- **Job:** joins an axis's base to its motor housing and holds the drive screw's fixed bearings.
- **Datum:** joint with the base at x 0, x positive towards the motor; y from the centre plane, z from the mounting face.
- **Base:** M3 threads at y ±17.5, z 4 and 16; 3 mm dowels at y ±18, z 10, 4 proud; channel walls at y ±12.7 from z 14.5 to 22.5.
- **Bearings:** two 8 x 22 x 7, from x -1 to 13, axis z 27. The rim of a 32 mm clamp ring starts at x 14.3, with four M2.5 screws on a 27 mm circle; its 21.8 mm nose reaches in to the outer rings at x 13.
- **Motor housing:** butts at x 11, bore 34, 44 wide and 47 high with its cover; M3 ties at y ±9, z 5 and y ±17, z 37 enter 5 mm.
- **Inside the axis:** side covers at y ±13.7, ±11.6 above z 34.5 and ±7.5 above z 40.8, M3 at x -4, z 28; strip clamp, two M3 from above at x -4, y ±5, z 43; rubber stop at x -8 on a 17 mm plug with a 17.9 mm bead.
- **Loads:** 540 N of screw thrust either way; 2,400 N on the stop in an overrun.
- **Number:** 1,200 a year.

This piece lines up base, screw and motor. It is milled from 6061-T6 in two set-ups on a five-axis machine. The first cuts the 22 mm bearing seat and the 17 mm bore behind it together with the housing's pilot, so motor and screw share an axis. The second is probed from the 17 mm bore and cuts the nose and dowel seats, then tilts the block for the nose's M3 threads, which run in from the sides and from above.

The bearing seat stops at x -1, where the bore narrows to 17 mm. The 2.5 mm shoulder takes thrust towards the base; the clamp ring takes it the other way.

The pilot is 33.96 mm across and 3 mm long. The ring's M2.5 threads open on its face.

The flange is 11 mm thick. Its base screws sink 5 mm, so the housing can butt flat, and 6 mm stays under their heads. An overrun tips the block about its foot and puts at most 1,900 N on each upper screw.

One dowel seat is a 3.02 mm hole, the other a slot 3.6 mm long, so pitch error cannot jam the joint.

The part in CadQuery (millimetres):

```python
"""Bearing block. x = 0 is the face that meets the base."""

import math
import cadquery as cq

PITCH = {2: 0.4, 2.5: 0.45, 3: 0.5, 4: 0.7}
CLEARANCE = {2: 2.2, 2.5: 2.9, 3: 3.4}
COUNTERBORE_D = 6  # for ISO 4762 M3
DRILL_ANGLE = 140
REAM_RUNOUT = 1
LEAD_IN = 0.4
END_T = 10
BASE_L = 438
FLANGE_T = 11
DRIVE_X = END_T + BASE_L
AXIS_Z = 27
WIDTH = 44
END_SCREWS = [(-17.5, 4), (-17.5, 16), (17.5, 16), (17.5, 4)]
END_GRIP = 6
END_DOWELS = [(-18, 10), (18, 10)]
DOWEL_D = 3
DOWEL_DEPTH = 4.5
DOWEL_SLIP = DOWEL_D + 0.02
DOWEL_SLOT_L = 3.6
TOP_Z = 43
WALL_IN = 13.7
SIDE_SCREW_Z = 28
BLOCK_FOOT = 0.2
HOUSING_H = 47
HOUSING_R = 1.2
TONGUE_L, TONGUE_THREAD = 8, 6.5
TONGUE_HALF = [(12.4, 15, 2), (12.4, 23, 4), (WALL_IN, 25.5, 1), (WALL_IN, 32, 1), (7.3, 38.4, 4), (7.3, TOP_Z, 0.3)]
CLAMP_PITCH = 10
FREE_BEARING, FIXED_BEARING = (6, 17, 6), (8, 22, 7)  # 606 and 708: bore, outside, width
FIXED_X = DRIVE_X - 1
TONGUE_BORE = FREE_BEARING[1]
PILOT_D = 34
PILOT_PLAY = 0.04
BOSS_L = 3
RETAINER_PCD = 27
RETAINER_THREAD = 6.5
RETAINER_SCREWS = [(RETAINER_PCD / 2, 0), (0, RETAINER_PCD / 2), (-RETAINER_PCD / 2, 0), (0, -RETAINER_PCD / 2)]
TIE_SCREWS = [(-9, 5), (-17, 37), (17, 37), (9, 5)]
TIE_THREAD = 7
BEAD_AT = 2.5
BEAD_GROOVE_D = 18.2
BEAD_GROOVE_W = 2


def both(half):
    """A whole section from its +y half."""
    return [*half, *((-p[0], *p[1:]) for p in reversed(half))]


TONGUE_SECTION = both(TONGUE_HALF)
FLANGE_SECTION = both([(WIDTH / 2, BLOCK_FOOT, 0.5), (WIDTH / 2, HOUSING_H, HOUSING_R)])


def outline(points):
    """A polygon with rounded corners."""
    corners = [p[:2] for p in points]
    sketch = cq.Sketch().polygon([*corners, corners[0]])
    for u, v, radius in points:
        sketch = sketch.reset().vertices(cq.selectors.NearestToPointSelector((u, v, 0))).fillet(radius)
    return sketch.reset()


def along_x(points, start, end):
    return cq.Workplane("YZ", origin=(start, 0, 0)).placeSketch(outline(points)).extrude(end - start)


def drill_point(d):
    return d / 2 / math.tan(math.radians(DRILL_ANGLE / 2))


def tap_drill(size):
    return round(size - PITCH[size], 2)


def tap_drill_depth(size, depth):
    return depth + 3 * PITCH[size]


def ream_drill(d):
    return round(d - 0.2, 1)


def drilled(body, places, d, depth):
    """Blind holes with a drill point, down from the workplane of the body."""
    drill = (
        cq.Workplane("XZ")
        .polyline([(0, 0), (d / 2, 0), (d / 2, -depth), (0, -depth - drill_point(d))])
        .close()
        .revolve(360, (0, 0, 0), (0, 1, 0))
        .val()
    )
    return body.pushPoints(places).cutEach(lambda loc: drill.moved(loc), True)


def tapped(body, places, size, depth):
    body = drilled(body, places, tap_drill(size), tap_drill_depth(size, depth))
    return body.pushPoints(places).hole(size, depth)


boss_x = FLANGE_T + BOSS_L
middle = -TONGUE_L / 2

spigot = (
    cq.Workplane("YZ", origin=(FLANGE_T, 0, AXIS_Z))
    .circle((PILOT_D - PILOT_PLAY) / 2)
    .extrude(BOSS_L)
    .faces(">X")
    .edges()
    .chamfer(LEAD_IN)
)
block = along_x(FLANGE_SECTION, 0, FLANGE_T).union(along_x(TONGUE_SECTION, -TONGUE_L, 0)).union(spigot)

# The nose of a block inside the side covers; it takes their screws, those of the strip clamp, and the bumper.
block = (
    block.copyWorkplane(cq.Workplane("XY", origin=(middle, 0, TOP_Z)))
    .pushPoints([(0, -CLAMP_PITCH / 2), (0, CLAMP_PITCH / 2)])
    .cboreHole(tap_drill(3), 3, TONGUE_THREAD, TOP_Z - AXIS_Z)
    .copyWorkplane(cq.Workplane("ZX", origin=(middle, WALL_IN, SIDE_SCREW_Z)))
    .hole(3, 2 * WALL_IN)
    .copyWorkplane(cq.Workplane("ZY", origin=(BEAD_AT - TONGUE_L, 0, AXIS_Z)))
    .hole(BEAD_GROOVE_D, BEAD_GROOVE_W)
)

# Blind in a block's joint face: a reamed hole on the near side, and a slot on the far side.
near, far = END_DOWELS
block = drilled(
    block.copyWorkplane(cq.Workplane("ZY")),
    [(z, y) for y, z in END_DOWELS],
    ream_drill(DOWEL_SLIP),
    DOWEL_DEPTH + REAM_RUNOUT,
)
block = (
    block.pushPoints([(near[1], near[0])])
    .cskHole(DOWEL_SLIP, DOWEL_SLIP + 2 * LEAD_IN, 90, DOWEL_DEPTH)
    .copyWorkplane(cq.Workplane("YZ"))
    .pushPoints([far])
    .slot2D(DOWEL_SLOT_L, DOWEL_SLIP)
    .cutBlind(DOWEL_DEPTH)
    .pushPoints([far])
    .slot2D(DOWEL_SLOT_L + 2 * LEAD_IN, DOWEL_SLIP + 2 * LEAD_IN)
    .cutBlind(LEAD_IN, taper=45)
)

block = (
    block.copyWorkplane(cq.Workplane("ZY", origin=(-TONGUE_L, 0, AXIS_Z)))
    .cskHole(TONGUE_BORE, TONGUE_BORE + 2 * LEAD_IN, 90, TONGUE_L)
    .copyWorkplane(cq.Workplane("YZ", origin=(boss_x, 0, AXIS_Z)))
    .cskHole(FIXED_BEARING[1], FIXED_BEARING[1] + 2 * LEAD_IN, 90, DRIVE_X + boss_x - FIXED_X)
)
block = tapped(block, RETAINER_SCREWS, 2.5, RETAINER_THREAD)

block = (
    block.copyWorkplane(cq.Workplane("YZ", origin=(FLANGE_T, 0, 0)))
    .pushPoints(END_SCREWS)
    .cboreHole(CLEARANCE[3], COUNTERBORE_D, FLANGE_T - END_GRIP, FLANGE_T)
)
block = tapped(block, TIE_SCREWS, 3, TIE_THREAD)

result = block
```
